Behind the front of a toy robot's eye sits a matrix of small yellow LEDs, 15 x 10 mm over their centres, on a board 27.4 mm square with 8 mm corners. This piece covers them: it lets their light through, hides them when they are off, and keeps the board from moving forward. From the eye's rear face, the board's front is at 14.6 mm and the housing's front ledge at 17.6 mm; the ledge leaves an opening 25.4 mm square, and the housing is 28.2 mm square inside at that end. Fingers and toys will hit it, and 100,000 are wanted each year.

The window has to fill the 3.0 mm between board and ledge without touching the LEDs, so I make pane and spacer in one piece. The pane is 1.2 mm thick and lies against the ledge. A rim 1.2 mm wide runs back from it to the board and leaves 1.8 mm between board and pane, so the LEDs must stand lower than that.

The outline is 28.0 mm square with 8.3 mm corners, 0.1 mm clear of the housing on each side. It overlaps the ledge by 1.3 mm, and the rim bears on the outer 0.9 mm of the board, well away from the LEDs.

I choose polycarbonate because it stays clear and takes knocks that would crack acrylic. A smoke-grey tint hides the unlit LEDs. It is moulded between polished plates that part in the middle of the rim, so the parting line stays off the visible face. Square walls would grip the mould, so they have 1° of draft: outside from the parting line to both edges, and inside from the pane to the rim's end. That takes about 0.03 mm off each wall at its end, and leaves the rim 1.14 mm wide where it meets the board.

CAD program (CadQuery, mm):

```python
"""Eye window. A smoked pane whose rim holds the LED board off it."""

import cadquery as cq

EYE = 31.4
EYE_R = 10
EYE_DEEP = 19
EYE_WALL = 1.4
EYE_BOARD_T = 1.2
EYE_BOARD_Z = 13.4
DRAFT = 1


def eye_outline(less=0):
    return cq.Sketch().rect(EYE - 2 * less, EYE - 2 * less).vertices().fillet(EYE_R - less)


front = EYE_DEEP - EYE_WALL
parting = (EYE_BOARD_Z + EYE_BOARD_T + front) / 2

pocket = (
    cq.Workplane("XY")
    .placeSketch(eye_outline(EYE_WALL + 1.214))      # the draft brings 1.214 to 1.5 at the pane
    .extrude(front - 1.2, taper=DRAFT)
)

result = (
    cq.Workplane("XY", origin=(0, 0, parting))
    .placeSketch(eye_outline(EYE_WALL + 0.3))
    .extrude(front - parting, taper=DRAFT)
    .mirror("XY", (0, 0, parting), union=True)
    .cut(pocket)
)
```
